A warehouse robot backs onto its charger. Its rear wall gives the charger a way in and carries buttons and lamps. Datum: middle of the base plate's top; x across, y outward, the wall's middle at y = 470.

- Outline: flat to x = ±89, a 500 mm radius for 15°, 4 mm straight, then 160 mm corners to x = ±341. It ends at y = 255, where side panels begin.
- Base threads: M5 at (±66, 456) and (±327, 276).
- The top cover hangs outside, down to z = 187.
- Charging socket behind the wall: funnel mouth 66 x 74 mm, centred at z = 48.
- On the centre line: stop button, 16 mm thread, 30 mm head, at z = 159; power button, 22 mm thread, 25 mm rim, at z = 120.
- Light panels behind both corners, z = 90 to 182.
- Two contact strips at the foot, with 4.8 mm lead bushes 135 mm along the wall from the middle, z = 7.
- Indoors; 300 a year.

The middle of this wall is crowded, so I settle it first. The charging opening matches the funnel, 66 x 74 mm with 3 mm corners, and ends at z = 85. The power button's 22.3 mm hole and the stop button's 16.3 mm hole follow above it. The stop button's head clears the power button's rim by 39 - 15 - 12.5 = 11.5 mm, so a finger can press the power button alone. A palm is wider than that gap, but the stop button's head still stands 11 mm out when it has latched, and the power button only 2 mm, so a palm drives the stop home first.

The lamp openings take the corners, three on each side. Posts about 11 mm wide are left between them. They tie the band above the lamps to the wall below, which a single opening would leave hanging from its ends.

The wall is DC01 sheet, 1.5 mm thick and 199 mm high, so the cover overlaps it by 12 mm. It is laser cut flat, its four foot tabs are folded, and it is then rolled. The inner tabs begin 49 mm from the middle, clear of the charging opening. Two 5 mm holes, drawn square to the curved wall, take the strips' lead bushes.

The model, in CadQuery:

```python
"""Rear fascia. Here z = 0 is the floor, 33 below the base plate's top, and the wall's middle is at y = -470, with -y outward; half a turn about z puts it in place."""

import math
import cadquery as cq


def sin(angle):
    return math.sin(math.radians(angle))


def cos(angle):
    return math.cos(math.radians(angle))


def tan(angle):
    return math.tan(math.radians(angle))


HALF_W, HALF_L = 341, 470
BOW_R, BOW_A, LINK, CORNER_R = 500, 15, 4, 160
FLAT_X = HALF_W - CORNER_R * (1 - sin(BOW_A)) - LINK * cos(BOW_A) - BOW_R * sin(BOW_A)
BOW_END = FLAT_X + BOW_R * math.radians(BOW_A)
CORNER_X = HALF_W - CORNER_R
CORNER_Y = HALF_L - BOW_R * (1 - cos(BOW_A)) - LINK * sin(BOW_A) - CORNER_R * cos(BOW_A)
FLOOR_GAP = 25
BASE_T = 8
BASE_Z = FLOOR_GAP + BASE_T
SKIRT_T = 1.5
SKIRT_TOP = 232
SEAM_Y = 255
END_TAB_X = 66
END_TAB_W = 34
CORNER_TAB_Y = 276
CORNER_TAB_W = 30
FLOOR_TAB_L = 25
SKIRT_SCREW = 14
REAR_LAMPS = [[(140, 181, 10), (133, 134, 10), (189, 136, 6), (203, 184, 6)],
              [(214, 185, 6), (200, 137, 6), (264, 141, 6), (287, 191, 6)],
              [(299, 192, 6), (276, 142, 6), (346, 147, 12), (382, 199, 10)]]
REAR_STOP_Z = 192
POWER_Z = 153
STOP_HOLE = 16
POWER_HOLE = 22
MOUTH_W = 66
MOUTH_H = 74
MOUTH_Z = 81
REAR_EDGE_H = 14
REAR_EDGE_Z = BASE_Z + REAR_EDGE_H / 2
REAR_LEAD = 135
REAR_LEAD_D = 5


def corner_cuts(points):
    """For each corner (x, y, radius) of a polygon: where its rounding begins, its middle, and where it ends."""
    cuts = []
    for k, (x, y, radius) in enumerate(points):
        here = cq.Vector(x, y)
        back, on = ((cq.Vector(*points[i % len(points)][:2]) - here).normalized() for i in (k - 1, k + 1))
        half = math.degrees(back.getAngle(on)) / 2
        reach = radius / tan(half)
        cuts.append((here + back * reach, here + (back + on).normalized() * (radius / sin(half) - radius), here + on * reach))
    return cuts


def outline(plane, points):
    """A polygon with rounded corners, as a wire on the plane."""
    cuts = corner_cuts(points)
    sketch = cq.Workplane(plane).moveTo(cuts[-1][2].x, cuts[-1][2].y)
    for start, middle, end in cuts:
        sketch = sketch.lineTo(start.x, start.y).threePointArc(middle, end)
    return sketch.close().val()


def wall(along, out=0):
    """The point of the wall that lies so far along it from the middle toward +x, and its outward normal."""
    if along <= BOW_END:
        centre, radius, angle = cq.Vector(FLAT_X, BOW_R - HALF_L), BOW_R, math.degrees((along - FLAT_X) / BOW_R)
    else:
        centre, radius, angle = cq.Vector(CORNER_X, -CORNER_Y), CORNER_R, BOW_A + math.degrees((along - BOW_END - LINK) / CORNER_R)
    normal = cq.Vector(sin(angle), -cos(angle))
    return centre + normal * (radius + out), normal


def plan(out=0):
    """The +x half of the robot's rear, up to the seam, with its outline grown by out."""
    bow_end = wall(BOW_END, out)[0]
    corner_start = wall(BOW_END + LINK, out)[0]
    return (
        cq.Workplane("XY", origin=(0, 0, BASE_Z))
        .moveTo(0, -HALF_L - out)
        .lineTo(FLAT_X, -HALF_L - out)
        .tangentArcPoint((bow_end.x, bow_end.y), relative=False)
        .lineTo(corner_start.x, corner_start.y)
        .tangentArcPoint((HALF_W + out, -CORNER_Y), relative=False)
        .lineTo(HALF_W + out, -SEAM_Y)
        .lineTo(0, -SEAM_Y)
        .close()
        .extrude(SKIRT_TOP - BASE_Z)
    )


def wall_window(points):
    """A cutter for a window in the curved wall, square to the wall at both of its ends."""
    (a, normal_a), (b, normal_b) = wall(min(p[0] for p in points)), wall(max(p[0] for p in points))
    apex = a + normal_a * ((b - a).cross(normal_b).z / normal_a.cross(normal_b).z)
    way = (normal_a + normal_b).normalized()
    rays = [wall(p[0])[0] - apex for p in points]
    across = cq.Vector(0, 0, 1).cross(way)
    depths = [ray.dot(way) for ray in rays]
    sections = [
        outline(cq.Plane(apex + way * depth, across, way),
                [(ray.dot(across) * depth / ray.dot(way), *p[1:]) for ray, p in zip(rays, points)])
        for depth in (min(depths) - 8, max(depths) + 8)
    ]
    return cq.Solid.makeLoft(sections, True)


def floor_tab(body, place, width):
    """A tab bent in at the skirt's lower edge, with its relief. The place lies on the outer face, with its +y inward."""
    bend = 2 * SKIRT_T
    tab = (
        cq.Workplane("YZ")
        .moveTo(0, 6)
        .lineTo(0, bend)
        .tangentArcPoint((bend, 0), relative=False)
        .lineTo(FLOOR_TAB_L, 0)
        .lineTo(FLOOR_TAB_L, SKIRT_T)
        .lineTo(bend, SKIRT_T)
        .tangentArcPoint((SKIRT_T, bend), relative=False)
        .lineTo(SKIRT_T, 6)
        .close()
        .extrude(width / 2, both=True)
        .cut(cq.Workplane("XY").center(0, SKIRT_SCREW).circle(6 / 2).extrude(SKIRT_T))
    )
    relief = cq.Workplane("XY").box(width + 4, 8, 10)
    return body.cut(relief.val().moved(place)).union(tab.val().moved(place))


# The +x half: wall, tabs, lamp windows and lead hole
part = plan().cut(plan(-SKIRT_T))
part = floor_tab(part, cq.Location((END_TAB_X, -HALF_L, BASE_Z)), END_TAB_W)
part = floor_tab(part, cq.Location((HALF_W, -CORNER_TAB_Y, BASE_Z), (0, 0, 90)), CORNER_TAB_W)

for points in REAR_LAMPS:
    part = part.cut(wall_window(points))

lead, lead_normal = wall(REAR_LEAD, 1)
part = part.cut(
    cq.Workplane(cq.Plane((lead.x, lead.y, REAR_EDGE_Z), (0, 0, 1), lead_normal))
    .circle(REAR_LEAD_D / 2)
    .extrude(-(SKIRT_T + 2))
)

part = part.mirror("YZ", union=True)

# Mouth, stop button and power button in the flat middle
FASCIA_FACE = cq.Workplane("XZ", origin=(0, -HALF_L, 0))

mouth = FASCIA_FACE.center(0, MOUTH_Z).rect(MOUTH_W, MOUTH_H).extrude(-SKIRT_T).edges("|Y").fillet(3)
stop = cq.Workplane("XZ", origin=(0, -HALF_L, REAR_STOP_Z)).circle((STOP_HOLE + 0.3) / 2).extrude(-SKIRT_T)
power = cq.Workplane("XZ", origin=(0, -HALF_L, POWER_Z)).circle((POWER_HOLE + 0.3) / 2).extrude(-SKIRT_T)

result = part.cut(mouth).cut(stop).cut(power)
```
